This visible trim piece joins the two forward-looking eyes of a small camera drone and sets the position of their cameras; measure x from the centreline, y aft from the tip of the nose and z from the joint between the upper and lower shells. The upper shell has two half-round notches of 11.6 mm diameter at x ±21.6, z 0, joined by a slot that is 3.65 mm high at the centreline, and the nose between them is a cylinder of 44 mm radius at the joint, from which the shells lean back by about 0.4 mm at z 3.6 and 1.5 mm at z -5.6; the lower shell is cut away for the lower halves of the eyes, outboard of an edge that slopes from x ±10.96 at z 0 to x ±15.2 at z -5.6; each eye takes a glass window 9.1 x 0.5 mm at the front and a 4 mm camera lens whose tip is 7.2 mm behind the nose tip, with a clear view of at least 50 degrees, and a flat bracket with both cameras is bonded behind at y 8.4. It is bonded in, carries no load but handling at -10 to 40 °C, and 100,000 are needed a year.

Both cameras must keep their spacing and look the same way, so one piece carries both eyes. Polycarbonate takes a gloss straight from a polished cavity and needs no paint.

Each eye is a tube 11.5 mm across and 5.7 mm long. Its flat back, at y 8.4, is the seat for the bracket, so the moulding sets both cameras square. The front has a 9.2 mm recess, 0.7 mm deep, which sinks the glass below the edge. Behind it a 4.6 mm hole ends 3.8 mm ahead of the lens and leaves a view of about 62 degrees.

The band between the eyes is 1.3 mm thick and follows the nose 0.25 mm below its surface at the joint. Its front is upright while the shells lean back, so its edge stands proud of them: by about 0.1 mm at the top of the centreline, 0.4 mm near the eyes and 1.2 mm at the lower corners. To lie flush, the band must lean back with the shells by these amounts. Everything draws along y. The tubes have 1 degree of draft toward the front; if it ran on behind the band, their inner flanks would widen toward the back by up to 0.07 mm and hold the core. So there the flanks narrow toward the back by 1 degree, which takes up to 0.14 mm off the tubes' back edge.

The model, in FreeCAD, doesn't lean the band back yet; it is still upright:

```python
"""Nose mask. The tip of the nose is at y = -85, and the joint between the shells at z = 41; y runs aft."""

import FreeCAD as App
import Part
from FreeCAD import Vector
from math import radians, tan

PARTING = 41
NOSE_PLAN = [(0, -85), (8, -84.2), (16, -82), (23, -79.4), (27.4, -75.2), (30.4, -66), (32.5, -54), (33.2, -43), (32.8, -33), (32.2, -25), (30, -19.6), (26, -15.2)]
EYE_X, EYE_D, EYE_FACE, EYE_BACK, EYE_WINDOW = 21.6, 11.5, -82.3, -76.6, 9.4
BAND_TOP, BAND_HALF, BAND_FOOT = 44.6, 11, 15.3
NOSE_R = 44  # radius of the nose in plan
EYE_CHAMFER = 0.3
GLASS = 0.5
VISION_LENS = 4
X, Y = Vector(1, 0, 0), Vector(0, 1, 0)


def both(shapes):
    """Each shape and its mirror image."""
    return shapes + [shape.mirror(Vector(0, 0, 0), X) for shape in shapes]


def rod(at, d, length, way, draft=0):
    """A round boss or hole that narrows by its draft as it runs along way."""
    if draft:
        end = d / 2 - length * tan(radians(draft))
        return Part.makeCone(d / 2, end, length, Vector(*at), way)
    return Part.makeCylinder(d / 2, length, Vector(*at), way)


def mask_band():
    """The nose mask between the eyes, seen from ahead."""
    top, low = PARTING + EYE_D / 2 - 0.15, PARTING - EYE_D / 2 + 0.15
    outline = [(EYE_X, top), (EYE_X, low), (BAND_FOOT, low), (BAND_HALF, PARTING), (-BAND_HALF, PARTING), (-BAND_FOOT, low), (-EYE_X, low), (-EYE_X, top)]
    points = [Vector(x, EYE_BACK, z) for x, z in outline]
    arc = Part.Arc(points[-1], Vector(0, EYE_BACK, BAND_TOP), points[0]).toShape()
    wire = Part.Wire([arc] + Part.makePolygon(points).Edges)
    return Part.Face(wire).extrude(Vector(0, -12, 0))


def nose_arc(by):
    """All that lies behind the nose's curve, moved inward."""
    return Part.makeCylinder(NOSE_R - by, 52 - 30, Vector(0, NOSE_PLAN[0][1] + NOSE_R, 30))


band = mask_band()
mask = band.common(nose_arc(0.25))

eye = rod((EYE_X, EYE_BACK, PARTING), EYE_D, EYE_BACK - EYE_FACE, -Y, 1)
front = min(eye.Edges, key=lambda e: e.CenterOfMass.y)
eye = eye.makeChamfer(EYE_CHAMFER, [front])
mask = mask.multiFuse(both([eye]))

holes = [
    rod((EYE_X, EYE_FACE + GLASS + 0.2, PARTING), EYE_WINDOW - 0.2, 3, -Y),
    rod((EYE_X, EYE_BACK + 0.1, PARTING), VISION_LENS + 2, 3.4, -Y, 1),
    rod((EYE_X, EYE_BACK, PARTING), VISION_LENS + 0.6, 8, -Y),
]
for hole in both(holes):
    mask = mask.cut(hole)

# behind the band the tubes narrow toward the back, so that the core draws
core = nose_arc(1.55)
for flank in both([rod((EYE_X, EYE_BACK - 4, PARTING), EYE_D - 0.14, 5, Y, 1)]):
    core = core.cut(flank)
mask = mask.cut(core)

result = mask.removeSplitter()
Part.show(result)
```
